- Joins two plastic cord troughs end to end indoors, hiding their sawn edges. 20,000 a year; yellow, UL 94 V-0.
- Channel: 644.6 mm wide at the top, 114 high, walls 10.8, sides leaning out 3.5°. Fittings: up to 647.9 wide, walls 12.5.
- 4 mm rails wrap the channel's lower corners, from 300 mm off centre to 15 mm up; 2 mm webs hang 10 mm below at ±250 mm.
- Datum: mid-joint, on the plane the troughs slide on.
- Five spring clips grip the troughs: below at 0 and ±181 mm across, and each side, 69 mm up. Each is 72 mm long and 26 mm wide, with 5 mm flanges along its sides that point outward; its 17.5 mm arms slope at 45°, reach 21.5 mm above its seat, 17 mm either side along the run, and enter the trough's path by 5.5 mm.
- Each has a 1/4 x 3/4 inch thread-forming screw, washer face 12.7 mm.
- Loads: 450 N shove on one trough; 120 N outward per screw.

Both troughs need a stop, a smooth inner face and something outside to carry the clips. A liner and an outer wall, joined by a centre rib, give all three in one PC/ABS injection moulding.

The mould opens along the run, so the two slots need no slides. They are 13 mm at the floor, for 12.5 mm walls, and 14 mm at the sides. Ridges 649.1 mm apart, if carried up to trough-top height, leave the widest fitting 0.6 mm a side. Pockets and slits clear the rails and webs.

Between the bays the centre rib is 8.8 mm thick, cored by a 4 mm groove so that it cools as two thin skins.

Clip seats lie 16 mm outside the ridges: 21.5 less the 5.5 mm of bite. Each boss is 12.7 mm across, to match the washer, with a 5.1 mm hole, 0.8 of the screw's diameter. Ribs either side stop the clip turning, and windows let its arms through.

CAD program (CadQuery, mm):

```python
"""Body. The origin is at mid-joint, at the back of the floor ribs, 22 mm below the brief's datum; y runs along the troughs and z up.
Each straight wall is first built in a frame of its own, with z = 0 on its ridges and z toward the liner."""

import cadquery as cq
from math import cos, radians, tan

TROUGH_WIDTH, TROUGH_HEIGHT, PLAY = 647.9, 114, 1.2  # the play covers 0.1 % of scatter in shrinkage
LEAN = 3.5  # of the side walls
SLOT, SIDE_SLOT = 13, 14  # from the ridges to the liner, whose sides clear the inside of the narrower channel by 0.8 each
HEIGHT, LENGTH = 126, 124
DRAFT = 0.6
LINER, LINER_LENGTH, LINER_R = 3.4, 110, 11.5  # the radius is that of its back
LINER_CROWN, LINER_CORNER = 1.5, 2.5
LINER_EDGE, LINER_EDGE_R = 0.8, 0.3  # the cables run over thin, rounded edges
WALL = 3.4  # outer wall, at the centre rib
RIDGE = 1.2  # the ribs stand through the outer wall, and the trough slides on them
LEAD_IN, LEAD_IN_FALL = 6, 0.8
DEPTH = 22  # from the ridges to the back of the ribs
RIB, RIB_END, RIB_ROUND, RIB_FALL = 3.3, 11, 24, 1.2  # the draft leaves the ribs 2 thick at the mouths
ROOT_R = 0.6
PAIR = 10  # between the ribs of a pair
WEB, WEB_Y = 2.2, 31.5
SPINE, SPINE_R, SPINE_TOP_R, GROOVE = 8.8, 28, 2, 4  # the centre rib, cored from outside
POCKET_X, POCKET, POCKET_R = 293, 6.5, 10  # room for the channel's rails
SLIT_X = 250  # room for the webs under the channel
SIDE_Z, LOW_SHELF = 91, -46.5  # height of the side bay, and the lowest shelf from there
SHELF_CANT = LEAN  # the shelves lie level, so that the side slides draw straight out
BAY, BAY_PITCH = 30, 181
SEAT = 16  # from the ridges to the clip's back
WINDOW_FROM, WINDOW_TO = 8, 28  # along the run; the far end slopes like the arm, and clears it
WINDOW, WINDOW_FLARE = 19.5, 5  # across, between the cheeks that guide the arm
BOSS, PILOT, PILOT_DEPTH, DRILL_POINT = 12.7, 5.1, 20, 118
COUNTERSINK = 7.5  # keeps the thread off the boss's rim
POST, CORE, CORE_DEPTH = 8.4, 4.2, 29.5  # a hollow post carries each boss on to the liner
FLUTES, FLUTE_PITCH, FLUTE, FLUTE_HEIGHT, FLUTE_ANGLE, LIP = 6, 4.2, 2.6, 2, 76, 2
FLANGE_HEIGHT = 5
ARM_ANGLE = 45
SLOPE = tan(radians(DRAFT))
ROOT, ROOT_CORNER = SIDE_SLOT + 1, LINER_R - 1  # the centre rib ends inside the liner
FLOOR_HALF = (TROUGH_WIDTH + PLAY) / 2 - TROUGH_HEIGHT * tan(radians(LEAN))
FLOOR = cq.Vector(0, 0, DEPTH)
RIGHT = cq.Location((FLOOR_HALF + (SIDE_Z - DEPTH) * tan(radians(LEAN)), 0, SIDE_Z), (0, 1, 0), LEAN - 90)
FLOOR_BAYS = (-BAY_PITCH, 0, BAY_PITCH)
PIVOT = -SEAT - FLANGE_HEIGHT / 2  # ribs are spaced where they guide the clip's flanges
SHELVES = [LOW_SHELF, -BAY / 2, BAY / 2, BAY / 2 + PAIR]
SHELF_Z = [(RIGHT * cq.Location((x, 0, PIVOT))).toTuple()[0][2] for x in SHELVES]
RIB_PAIRS = [x + side * (BAY + PAIR) / 2 for x in FLOOR_BAYS for side in (-1, 1)] + [-SLIT_X, -BAY_PITCH / 2, BAY_PITCH / 2, SLIT_X]
FLOOR_RIBS = sorted([-POCKET_X, POCKET_X] + [x + side * PAIR / 2 for x in RIB_PAIRS for side in (-1, 1)])
FLOOR_PANELS = [(-POCKET_X, -SLIT_X - PAIR / 2), (-SLIT_X + PAIR / 2, SLIT_X - PAIR / 2), (SLIT_X + PAIR / 2, POCKET_X)]


def shift(z, cant):
    """How far a canted rib lies off its station at z."""
    return (PIVOT - z) * tan(radians(cant))


def trough(out, radius, aside=None):
    """The outline of the ridges, on which a trough slides, grown by out (at the sides by aside), with round lower corners."""
    low, high = DEPTH - out, HEIGHT + DEPTH
    half = [FLOOR_HALF + (aside or out) / cos(radians(LEAN)) + (z - DEPTH) * tan(radians(LEAN)) for z in (low, high)]
    return (
        cq.Sketch()
        .polygon([(-half[0], low), (half[0], low), (half[1], high), (-half[1], high), (-half[0], low)])
        .vertices("<Y")
        .fillet(radius)
        .reset()
    )


def drafted(section, length=LENGTH):
    """A section across the run, drawn both ways from the parting plane."""
    half = cq.Workplane("XY").placeSketch(section).extrude(length / 2, taper=DRAFT)
    return half.mirror("XY", union=True).rotate((0, 0, 0), (1, 0, 0), 90)


def blade(x0, x1, width, z0, z1, cant=0):
    """A plate across the run that narrows from z0 to z1 by the draft."""
    taper = abs(z1 - z0) * SLOPE
    near, far = shift(z0, cant), shift(z1, cant)
    plate = (
        cq.Workplane("XZ")
        .polyline([(x0 + near, z0), (x1 + near, z0), (x1 + far - taper, z1), (x0 + far + taper, z1)])
        .close()
        .extrude(width, both=True)
    )
    profile = (
        cq.Workplane("YZ")
        .polyline([(-width / 2, z0), (width / 2, z0), (width / 2 - taper, z1), (taper - width / 2, z1)])
        .close()
        .extrude(TROUGH_WIDTH, both=True)
    )
    return plate.intersect(profile)


def liner_section(floor, side, thickness):
    """A U that stands off the floor's ridges by floor, and off the side ridges by side."""
    radius = LINER_R + SLOT - floor
    inside = trough(-floor - thickness, radius - thickness, -side - thickness)
    return trough(-floor, radius, -side).face(inside, mode="s")


def liner():
    """The smooth inner U that bridges both trough ends. Its floor lies on the trough's and is bevelled on the cable face;
    its sides are bevelled on the slot face, and lead in a channel as far off centre as the ridges let it come."""
    end, top, fall = LINER_LENGTH / 2, HEIGHT - LINER_CROWN, LINER_LENGTH / 2 * SLOPE
    edge = (
        cq.Workplane("XZ")
        .placeSketch(liner_section(SLOT + fall, SIDE_SLOT + LINER - fall - LINER_EDGE, LINER_EDGE))
        .extrude(end)
        .faces("<Y")
    )
    part = drafted(liner_section(SLOT, SIDE_SLOT, LINER), LINER_LENGTH - 2 * LEAD_IN)
    bevel = cq.Solid.makeLoft([part.faces("<Y").val().outerWire(), edge.val().outerWire()], True)
    part = part.union(cq.Workplane(obj=bevel))
    part = part.faces("<Y").edges("not >Z").fillet(LINER_EDGE_R).mirror("XZ", union=True)
    side = (
        cq.Sketch()
        .polygon([(-end, 0), (end, 0), (end, top), (0, HEIGHT), (-end, top), (-end, 0)])
        .vertices(">>Y[1]")
        .fillet(LINER_CORNER)
        .reset()
    )
    return part.intersect(cq.Workplane("YZ").placeSketch(side).extrude(TROUGH_WIDTH, both=True))


def ribs(stations, cant):
    """Ribs with round ends; each forms a ridge in the slots and crosses the centre rib's groove."""
    end, middle = LENGTH / 2, (ROOT - DEPTH) / 2
    section = (
        cq.Sketch()
        .push([(x + shift(middle, cant), middle) for x in stations])
        .trapezoid(RIB + 2 * ROOT * SLOPE, ROOT + DEPTH + 2, 90 - DRAFT, angle=180 + cant)
        .reset()
    )
    fall = (end - LEAD_IN - SPINE / 2) * SLOPE
    profile = (
        cq.Workplane("YZ")
        .moveTo(end, -RIB_END)
        .lineTo(end, -fall - LEAD_IN_FALL)
        .lineTo(end - LEAD_IN, -fall)
        .lineTo(SPINE / 2 - ROOT * SLOPE, 0)
        .lineTo(SPINE / 2, ROOT)
        .lineTo(0, ROOT)
        .lineTo(0, -DEPTH)
        .lineTo(SPINE / 2, -DEPTH)
        .lineTo(end - RIB_ROUND, RIB_FALL - DEPTH)
        .tangentArcPoint((end, -RIB_END), relative=False)
        .close()
        .extrude(TROUGH_WIDTH, both=True)
        .mirror("XZ", union=True)
    )
    return drafted(section).intersect(profile)


def fluting():
    """Fine ribs that stiffen a bay's panel from each window to the lip at its edge."""
    back, end = -RIDGE - WALL / 2, LENGTH / 2
    height = WALL / 2 + FLUTE_HEIGHT
    section = (
        cq.Sketch()
        .rarray(FLUTE_PITCH, 1, FLUTES, 1)
        .trapezoid(FLUTE + WALL / 2 / tan(radians(FLUTE_ANGLE)), height, FLUTE_ANGLE, angle=180)
        .reset()
    )
    flutes = (
        cq.Workplane("XZ", origin=(0, -WINDOW_TO, back - height / 2))
        .placeSketch(section)
        .extrude(end - WINDOW_TO - LIP / 2)
    )
    lip = (
        cq.Workplane("YZ")
        .polyline([(-end, back), (-end, back - height), (LIP - end, back - height), (LIP + height / 5 - end, back)])
        .close()
        .extrude(BAY / 2, both=True)
    )
    return flutes.union(lip).mirror("XZ", union=True)


def cheeks(cant):
    """The wall goes on beside the windows, and keeps a slackened clip in line with its bay by the arms."""
    middle = -RIDGE - WALL / 2
    section = (
        cq.Sketch()
        .push([(shift(middle, cant), middle)])
        .rect(BAY, WALL)
        .reset()
        .push([(0, middle)])
        .trapezoid(WINDOW + 2 * WALL * tan(radians(WINDOW_FLARE)), WALL, 90 - WINDOW_FLARE, mode="s")
        .reset()
    )
    return drafted(section, 2 * (WINDOW_TO + WALL))


def boss_axis(cant):
    """Boss and core pin lie along the slide's travel, and cross the screw's axis half-way down its thread."""
    return cq.Location((0, 0, -SEAT / 2), (0, 1, 0), -cant) * cq.Location((0, 0, -SEAT / 2 - 1))


def mount(cant):
    """A round screw boss on the outer wall; its post and a single web cross the slot behind it."""
    shoulder, top = SEAT + 1 - 2 * RIDGE, SEAT + 1 + ROOT
    boss = (
        cq.Workplane("XZ")
        .polyline([(0, 0), (BOSS / 2, 0), (BOSS / 2 + shoulder * SLOPE, shoulder), (POST / 2, SEAT + 1), (POST / 2, top), (0, top)])
        .close()
        .revolve(360, (0, 0, 0), (0, 1, 0))
    )
    web = blade(-BAY / 2, BAY / 2, WALL, ROOT, -2 * RIDGE, cant)
    return cq.Workplane(obj=boss.val().moved(boss_axis(cant))).union(web)


def core_hole(cant):
    pin = cq.Solid.makeCone(CORE / 2, CORE / 2 - (CORE_DEPTH + 1) * SLOPE, CORE_DEPTH + 1)
    return cq.Workplane(obj=pin.moved(boss_axis(cant)))


def pilot_hole(cant):
    # Moulded with draft in the floor; in the leaning side walls it is drilled
    taper, point = 0 if cant else PILOT_DEPTH / 2 * SLOPE, PILOT / 2 / tan(radians(DRILL_POINT / 2))
    return (
        cq.Workplane("XZ", origin=(0, 0, -SEAT))
        .polyline([(0, 0), (COUNTERSINK / 2, 0), (PILOT / 2 + taper, (COUNTERSINK - PILOT) / 2 - taper),
                   (PILOT / 2 - taper, PILOT_DEPTH), (0, PILOT_DEPTH + point)])
        .close()
        .revolve(360, (0, 0, 0), (0, 1, 0))
    )


def is_root(point, bays, cant):
    """True where a rib meets the back of the outer wall, outside the bays."""
    on_wall = abs(point.z + RIDGE + WALL - abs(point.y) * SLOPE) < 0.05 and GROOVE < abs(point.y) < LENGTH / 2 - 1
    return on_wall and all(abs(point.x - x - shift(point.z, cant)) > BAY / 2 for x in bays)


def wall(stations, panels, bays, cant=0):
    """One straight run of the outer wall, with its centre rib, ribs and clip bays."""
    middle, reach = -RIDGE - WALL / 2, SEAT - RIDGE
    section = cq.Sketch()
    for x0, x1 in panels:
        section = section.push([((x0 + x1) / 2 + shift(middle, cant), middle)]).rect(x1 - x0 + RIB / 2, WALL).reset()
    ends = [stations[0], *(x + side * BAY / 2 for x in bays for side in (-1, 1)), stations[-1]]
    runs = list(zip(ends[::2], ends[1::2]))  # the centre rib is double between the bays
    part = drafted(section)
    for x0, x1 in runs:
        part = part.union(blade(x0, x1, SPINE, ROOT, -DEPTH, cant))
    for x in bays:
        part = part.union(fluting().translate((x + shift(middle, cant), 0, 0)))
        part = part.union(mount(cant).translate((x, 0, 0)))
        part = part.cut(cq.Workplane("XY", origin=(x, 0, -SEAT - DEPTH / 2)).box(BAY, LENGTH, DEPTH))
        windows = (
            cq.Workplane("YZ", origin=(x + shift(middle, cant), 0, 0))
            .polyline([(WINDOW_FROM, -RIDGE), (WINDOW_FROM - 2 * reach * SLOPE, -SEAT),
                       (WINDOW_TO + reach / tan(radians(ARM_ANGLE)), -SEAT), (WINDOW_TO, -RIDGE)])
            .close()
            .extrude(BAY / 2, both=True)
            .mirror("XZ", union=True)
        )
        part = part.cut(windows)
        part = part.union(cheeks(cant).translate((x, 0, 0)))
        part = part.cut(pilot_hole(cant).union(core_hole(cant)).translate((x, 0, 0)))
    for x0, x1 in runs:
        part = part.cut(blade(x0, x1, GROOVE, -DEPTH, ROOT, cant))
    part = part.union(ribs(stations, cant))
    return part.edges().filter(lambda edge: is_root(edge.positionAt(0.5), bays, cant)).fillet(ROOT_R)


def is_spine_top(point):
    """True at the corners of the centre rib's upper end that run from the outer wall to the liner."""
    return SHELVES[-1] - 1 <= point.x <= HEIGHT and ROOT / 3 <= point.z <= 2 * ROOT / 3 and abs(point.y) > 1


def side_wall():
    """Four shelves, tied by webs above and below the bay."""
    part = wall(SHELVES, [(SHELVES[0], SHELVES[-1])], [0], SHELF_CANT)
    for x0, x1 in (SHELVES[:2], SHELVES[2:]):
        web = blade(x0, x1, WEB, -RIDGE - WALL / 2, RIB_FALL - DEPTH, SHELF_CANT)
        for y in (-WEB_Y, WEB_Y):
            part = part.union(web.translate((0, y, 0)))
    return part.edges().filter(lambda edge: is_spine_top(edge.positionAt(0.5))).fillet(SPINE_TOP_R)


def corner():
    """The rail pocket and the centre rib, from the last floor rib to the lowest shelf on the right."""
    near, far, top = POCKET_X - RIB / 4, POCKET_X - RIB / 4 + HEIGHT, SHELF_Z[0] + RIB / 4
    zone = cq.Sketch().polygon([(near, -1), (far, -1), (far, top), (near, top), (near, -1)])
    spine = trough(DEPTH, SPINE_R).face(trough(-ROOT, ROOT_CORNER), mode="s").face(zone, mode="i")
    pocket = trough(POCKET + WALL, POCKET_R).face(trough(POCKET, POCKET_R - WALL), mode="s").face(zone, mode="i")
    return (
        cq.Workplane("XZ")
        .placeSketch(spine)
        .extrude(SPINE / 2 - DEPTH * SLOPE, both=True)
        .union(drafted(pocket))
        .cut(blade(0, TROUGH_WIDTH, GROOVE, 0, HEIGHT / 2))
    )


inner = liner()


def is_liner_root(edge):
    """True where the centre rib meets the back of the liner."""
    point = edge.positionAt(0.5)
    if not GROOVE < abs(point.y) < SPINE or not (edge.Length() > BAY or point.z > SHELF_Z[2]):
        return False
    return inner.val().distance(cq.Vertex.makeVertex(point.x, point.y, point.z)) < 0.001


body = (
    cq.Workplane(obj=side_wall().val().moved(RIGHT))
    .union(corner())
    .mirror("YZ", union=True)
    .union(wall(FLOOR_RIBS, FLOOR_PANELS, FLOOR_BAYS).translate(FLOOR))
    .union(inner)
)
body = body.edges().filter(is_liner_root).fillet(ROOT_R)

result = body
```
